Needed: the cross-member by which a forklift's fixed mast frame is held upright against the truck's front bulkhead. Heights are from a line 720 mm above the floor, widths from the centreline.

- The load tips the mast forward. This part is pulled off the bulkhead with 22 kN, half at each end.
- The pull comes from two 15 mm cheek plates that end on its front face. Their outer faces are 798 mm apart.
- Four M16 x 40 bolts come through the 20 mm bulkhead from behind, 352 mm either side, at heights of 30 and 90 mm.
- A 50 mm lift cylinder stands in front of each bolt pair. Its back is 38 mm ahead of the bulkhead, so no spanner fits there.
- A height switch mounts on the front with two M5 screws, 140 mm to the left, at 12 and 68 mm.

With a cylinder in front of each bolt pair, nuts are out of the question. The part has to be its own nut, so I tap the four M16 holes into it. A thickness of 20 mm gives 20 mm of thread, and the 40 mm bolts end flush with the front face, 18 mm short of the cylinders.

Each cheek pulls with 11 kN, 39.5 mm outboard of the bolts, which makes 434 Nm. At the bolts, with two 16 mm holes taken out of the 120 mm height, the section modulus is 88 x 20² / 6 = 5,867 mm³. The stress is 74 MPa, comfortable for S355.

The bar runs the full 798 mm, so each cheek ends on solid steel over its full thickness. Two M5 holes take the switch. All of this fits a 120 x 20 flat bar, sawn to length, drilled, tapped, and painted with the mast.

The model, in FreeCAD:

```python
"""Middle tie. Y is up from the 720 mm line, Z runs to the right from the centreline, and X = 0 is the front face, with the bulkhead toward -X."""

import FreeCAD as App
import Part
from FreeCAD import Vector

OUTER_Y = 384
CHEEK_T = 15
TIE_T = 20
TIE_H = 120
TIE_Z = (105, 720)
CYL_Y = 352
MAST_BOLTS = [(y, z) for y in (-CYL_Y, CYL_Y) for z in (30, 90)]  # on the middle tie
MAST_SWITCHES = [(140, 760), (60, 1772)]
SIDES = (-1, 1)


def corners(x, y, about=(0, 0)):
    return sorted({(about[0] + a * x, about[1] + b * y) for a in SIDES for b in SIDES})


def holes(shape, d, spots, reach=700):
    # on a tie: x up, y toward the right
    drills = [Part.makeCylinder(d / 2, 2 * reach, Vector(-reach, x, y), Vector(1, 0, 0))
              for x, y in spots]
    return shape.cut(drills)


TIE_HALF = OUTER_Y + CHEEK_T


def tie_spots(spots):
    return [(z, -y) for y, z in spots]


def switch_screws(k, z0):
    y, z = MAST_SWITCHES[k]
    return tie_spots(corners(28 * k, 28 * (1 - k), (y, z - z0)))


def mast_tie(height):
    return Part.makeBox(TIE_T, height, 2 * TIE_HALF, Vector(-TIE_T, 0, -TIE_HALF))


def make_middle_tie():
    part = mast_tie(TIE_H)
    part = holes(part, 16, tie_spots(MAST_BOLTS))
    part = holes(part, 5, switch_screws(0, TIE_Z[1]))
    return part


result = make_middle_tie()
Part.show(result)
```
